If a wheel of an overhead carriage breaks, a safety catch on the carriage's side plate must land on the rail before the carriage has dropped 5 mm, and must also keep it from lifting more than 5 mm. Measured outward from the plate's face and up from the rail's top, the rail is a flat bar 20 mm thick that reaches from 15 to 165 mm, the girder under it begins at 85 mm, and the carriage may float 7 mm to either side; the plate is 20 mm thick and has two 11 mm holes, at heights +19 and -39 mm. Each catch holds 8 kN, indoors, and eight are needed a year.

Landing on the rail and hooking under it calls for a C round the rail's edge. I laser-cut it in one piece from 20 mm S355 plate, then drill, tap and zinc-plate it.

- Both lips stand 4 mm off the rail. They reach 55 mm out, so 33 mm still overlap when the carriage has floated away, and the girder stays clear.
- The web between them is only 7 mm thick. That leaves 8 mm to the rail's edge, more than the float.
- The lips are 30 mm deep. With the load 38.5 mm out, the root sees 8,000 x 31.5 / (20 x 30² / 6) = 84 MPa.
- Each lip has an M10 thread, 19 mm deep, so the screws come from the plate's side and no nut stands near the rail. The upper screw sits 12 mm below the edge that the lug levers on: 8 x 38.5 / 12 = 26 kN, against 37 kN at yield for class 8.8.

The model, in FreeCAD:

```python
"""Drop lug."""

import FreeCAD as App
import Part
from FreeCAD import Vector

PITCH = {3: 0.5, 4: 0.7, 5: 0.8, 6: 1, 8: 1.25, 10: 1.5, 12: 1.75, 16: 2, 20: 2.5}
CORE = {3: 2.5, 4: 3.3, 5: 4.2, 6: 5, 8: 6.8, 10: 8.5, 12: 10.2, 16: 14, 20: 17.5}
RAIL_T = 20
PLATE_T = 20
LUG_SCREWS = (19, -39)
LUG_PLAY = 4
LUG_WEB = 7
LUG_REACH = 55
X = Vector(1, 0, 0)


def drilled(shape, origin, direction, d, depth):
    """A hole from the origin along the direction."""
    return shape.cut(Part.makeCylinder(d / 2, depth, origin, direction))


def tapped(shape, origin, direction, d, depth):
    """A blind thread, with the tap drill's run-out under it."""
    shape = drilled(shape, origin, direction, d, depth)
    return drilled(shape, origin, direction, CORE[d], depth + 3 * PITCH[d])


top, bottom = LUG_SCREWS[0] + 15, LUG_SCREWS[1] - 15
points = [(0, bottom), (LUG_REACH, bottom), (LUG_REACH, -RAIL_T - LUG_PLAY), (LUG_WEB, -RAIL_T - LUG_PLAY), (LUG_WEB, LUG_PLAY),
          (LUG_REACH, LUG_PLAY), (LUG_REACH, top), (0, top)]
outline = Part.makePolygon([Vector(x, y, 0) for x, y in points + points[:1]])
part = Part.Face(outline).extrude(Vector(0, 0, PLATE_T))
part = part.makeFillet(3, [e for e in part.Edges if e.BoundBox.ZLength > PLATE_T / 2])
for y in LUG_SCREWS:
    part = tapped(part, Vector(0, y, PLATE_T / 2), X, 10, 19)

result = part
Part.show(result)
```
